The front of a bicycle's long seat rests on its post through this part, which must also let the seat's tilt be set.

Post: it ends in a steel pin of 16 mm diameter. The pin is straight for 26 mm; below that it widens in a cone to 25.4 mm. Seat: under it hang two steel cheeks with their inner faces 26 mm apart, centred on the pin. Each has an 8.5 mm hole for an M8 bolt, whose axis lies square to the pin, 17 mm behind the pin's axis.

The rider puts up to about 1,050 N down through that bolt. The seat must neither slide down the pin nor swing round it. The part is in view and gets rained on. We build 20,000 bicycles a year, with one in each.

One bolt can do both jobs if the part is a split collar whose ears fit between the cheeks. Tightening the M8 bolt presses the cheeks on the ears, which locks the tilt, and closes the collar on the pin.

The ears are therefore 26 mm across, the same as the collar's outside. The bore is 16.2 mm with a 4.9 mm wall, and a 2.5 mm slit runs from it out through the ears. The bolt hole is 8.5 mm, 17 mm behind the pin, and leaves 4.6 mm of metal to the bore.

The clamp is 20 mm high, so it fits the pin's 26 mm straight with room to spare. If it ever slips, the cone stops it. The grip itself needs a test.

The section is the same all the way up. I saw it from an extruded bar of 6061-T6, then drill, slit and polish it. Aluminium doesn't rust, and needs no coating here.

The part in CadQuery (millimetres):

```python
"""Seat clamp."""

import cadquery as cq

CLAMP_WALL, CLAMP_SLIT, CLAMP_SCREW, CLAMP_PLAY = 5, 2.5, 9, 0.2
POST_PIN_D = 16
SEAT_CLAMP_H = 20
LUG_Y = POST_PIN_D / 2 + CLAMP_WALL

# A collar, with its ears toward x
ears = (
    cq.Workplane("XY")
    .box(
        POST_PIN_D / 2 + CLAMP_SCREW + 0.75 * LUG_Y,
        2 * LUG_Y,
        SEAT_CLAMP_H,
        centered=(False, True, False),
    )
    .edges("|Z")
    .fillet(2)
)
collar = cq.Workplane("XY").circle(POST_PIN_D / 2 + CLAMP_WALL).extrude(SEAT_CLAMP_H)
bore = cq.Workplane("XY").circle((POST_PIN_D + CLAMP_PLAY) / 2).extrude(SEAT_CLAMP_H)
slit = cq.Workplane("XY").box(
    2 * POST_PIN_D, CLAMP_SLIT, SEAT_CLAMP_H, centered=(False, True, False)
)

bolt = (
    cq.Workplane("XZ", origin=(POST_PIN_D / 2 + CLAMP_SCREW, 0, SEAT_CLAMP_H / 2))
    .circle(8.5 / 2)
    .extrude(LUG_Y, both=True)
)

result = collar.union(ears).cut(bore).cut(slit).cut(bolt)
```
